A gearmotor charges a breaker's spring through a 17-tooth pinion of module 2, 20° pressure angle and 18 mm face width, and this wheel passes the torque on to a one-way bearing at 77 mm from the pinion's axis. The bearing's outer ring is 62 in diameter and 16 wide, must sit tight, and has a 6 mm key that stands 1.9 proud of it. The motor gives 17 N m at 28 rpm, its brake holds the half-charged spring through these teeth, a hand lever swings 1 mm beside the wheel, and 1,500 wheels are needed a year.

A centre distance of 77 with 17 teeth of module 2 leaves 60 teeth for the wheel, 124 mm over the tips. The torque becomes 17 × 60/17 × 0.95 = 57 N m, which is 950 N at the teeth.

The wheel is 16 wide like the bearing, so it stays clear of the hand lever. On that width the flanks see 190 × 2.5 × √(950 / (34 × 16) × 77/60) ≈ 710 MPa before load factors. That is too much for soft steel, so I use 42CrMo4, turned, hobbed and nitrided 0.3 deep. Nitriding is done at low heat and distorts little, so the teeth need no grinding.

The bore does: it is ground afterwards to 61.98, which grips the bearing's ring. A keyway 6 wide and 2 deep takes the key, so the torque doesn't hang on the press fit alone. The body stays a plain disc, with 26.5 mm of steel between bore and tooth roots.

The part in CadQuery (millimetres):

```python
"""Gear wheel. Its flanks bear 870 MPa at the motor's rated torque with a load factor of 1.5, and are nitrided like the pinion's; the bore is ground afterwards."""

from math import acos, cos, degrees, pi, radians, sin, tan
import cadquery as cq

SIDES = (-1, 1)


def polar(radius, angle):
    return radius * cos(radians(angle)), radius * sin(radians(angle))


MODULE = 2
WHEEL_TEETH = 60
BACKLASH = 0.1
CLUTCH_D = 62
CLUTCH_WIDE = 16
CLUTCH_SEAT = CLUTCH_D - 0.02
KEY_PROUD = 1.9
RING_KEY, RING_KEYWAY = (6, 4), CLUTCH_D / 2 + KEY_PROUD + 0.1  # flat key to DIN 6885-3 in the outer ring of a CSK30PP


def gear(teeth):
    """Involute teeth of 20 degrees, one of them on the sketch's second axis."""
    pitch = MODULE * teeth / 2
    base, root, tip = pitch * cos(radians(20)), pitch - 1.25 * MODULE, pitch + MODULE
    involute = lambda r: tan(acos(base / r)) - acos(base / r)
    half = lambda r: degrees((pi * MODULE / 2 - BACKLASH) / (2 * pitch) + involute(pitch) - involute(max(r, base)))
    low, step = max(base, root), 360 / teeth
    radii = [low + (tip - low) * f for f in (0, 0.15, 0.4, 0.7, 1)]
    outline = cq.Workplane("XY").moveTo(*polar(root, 90 - half(root)))
    for middle in (90 + k * step for k in range(teeth)):
        rising, falling = ([polar(r, middle + s * half(r)) for r in radii] for s in SIDES)
        if root < base:
            outline = outline.lineTo(*rising[0])
        outline = (
            outline.spline(rising[1:], includeCurrent=True)
            .threePointArc(polar(tip, middle), falling[-1])
            .spline(falling[-2::-1], includeCurrent=True)
        )
        if root < base:
            outline = outline.lineTo(*polar(root, middle + half(root)))
        outline = outline.threePointArc(polar(root, middle + step / 2), polar(root, middle + step - half(root)))
    return outline.close()


keyway = cq.Workplane("XY").box(RING_KEYWAY, RING_KEY[0], CLUTCH_WIDE, centered=(False, True, False))

wheel = (
    gear(WHEEL_TEETH)
    .moveTo(0, 0)
    .circle(CLUTCH_SEAT / 2)
    .extrude(CLUTCH_WIDE)
    .cut(keyway)
)

result = wheel
```
